- Covers the left drive motor and gearbox of a crawler chassis against knocks and falling dirt. It needn't be watertight.
- Datum: where the motor's axis, which runs along the track, crosses the line of the sprocket's axle.
- Motor and gearbox: 50 mm above, below and inboard; from 228 mm ahead to 37 mm behind. Outboard, the gearbox runs on to the frame.
- Two 8 mm rubber pads on top of them support the hood when someone leans on it.
- A frame rim, its top 60 mm up, begins 58 mm outboard. Two tabs, 26 and 116 mm ahead, are welded onto the hood's top and screwed to the rim from above, so they come off with the hood.
- Two leads leave the motor's front end in 15 mm grommets, 19 and 31 mm inboard, 31 and 19 mm up. They stay connected when the hood comes off.
- Room: 98 mm inboard to the chassis's centreline, 282 mm ahead, 60 mm down.
- 100 a year.

A cover made a hundred times a year suits laser-cut sheet with three bends. I use 2 mm DC01. The pads carry a leaning hand, so the top needs no ribs.

The hood has a top, a front, a back and an inboard wall. The outboard side stays open because the frame stands there, and the bottom is open so that dirt falls out. Its top lies 60 mm above the motor's axis, flush with the rim, so flat tabs can join the two.

It measures 112 × 288 × 118 mm. That leaves 4 mm to the motor at the inboard wall and at the front, and 15 mm behind the gearbox. The inboard wall laps the ends of the other two, with a 0.5 mm seam.

The front wall has a slot 36 mm wide, centred 25 mm inboard, with a round top that clears both grommets. It runs out at the bottom edge, so the hood lifts straight off over the leads.

CAD program (CadQuery, mm):

```python
"""Left hood."""

import cadquery as cq

RIM_TOP = 60
HOOD_W, HOOD_L, HOOD_H, SHEET_T, SHEET_BEND = 112, 288, 118, 2, 2
HOOD_SEAM, HOOD_RELIEF = 0.5, 1
OUTLET = 25
HOOD_SLOT = 36  # open below, so that the hood lifts off the leads


def bent_sheet(plane, half, start, end):
    """Half of the top with the wall bent down from it, between two offsets of a plane."""
    outer = SHEET_BEND + SHEET_T
    return (
        cq.Workplane(plane)
        .workplane(offset=start)
        .moveTo(0, 0)
        .lineTo(outer - half, 0)
        .tangentArcPoint((-half, -outer), relative=False)
        .lineTo(-half, -HOOD_H)
        .lineTo(SHEET_T - half, -HOOD_H)
        .lineTo(SHEET_T - half, -outer)
        .tangentArcPoint((outer - half, -SHEET_T), relative=False)
        .lineTo(0, -SHEET_T)
        .close()
        .extrude(end - start)
    )


def make_right_hood():
    """A top with a front, a back and an inner wall; the origin is the middle of the top."""
    outer = SHEET_BEND + SHEET_T
    drop = outer + HOOD_RELIEF
    hood = (
        bent_sheet("YZ", HOOD_L / 2, outer - HOOD_W / 2, HOOD_W / 2)
        .mirror("XZ", union=True)
        .union(bent_sheet("XZ", HOOD_W / 2, outer - HOOD_L / 2, HOOD_L / 2 - outer))
    )
    # the inner wall laps the corners, whose welds are left out
    inner_wall = (
        cq.Workplane("XY", origin=((SHEET_T - HOOD_W) / 2, 0, -HOOD_H))
        .box(SHEET_T, HOOD_L, HOOD_H - drop, centered=(True, True, False))
    )
    end_walls = (
        cq.Workplane("XY", origin=((SHEET_T + HOOD_SEAM) / 2, 0, -HOOD_H))
        .pushPoints([(0, way * (HOOD_L - SHEET_T) / 2) for way in (-1, 1)])
        .box(HOOD_W - SHEET_T - HOOD_SEAM, SHEET_T, HOOD_H - drop, centered=(True, True, False))
    )
    slot = (
        cq.Workplane("XZ", origin=(-OUTLET, 0, OUTLET - RIM_TOP - HOOD_H / 2))
        .slot2D(HOOD_H + HOOD_SLOT, HOOD_SLOT, 90)
        .extrude(HOOD_L / 2)
    )
    return hood.union(inner_wall).union(end_walls).cut(slot)


result = make_right_hood().mirror("YZ")
```
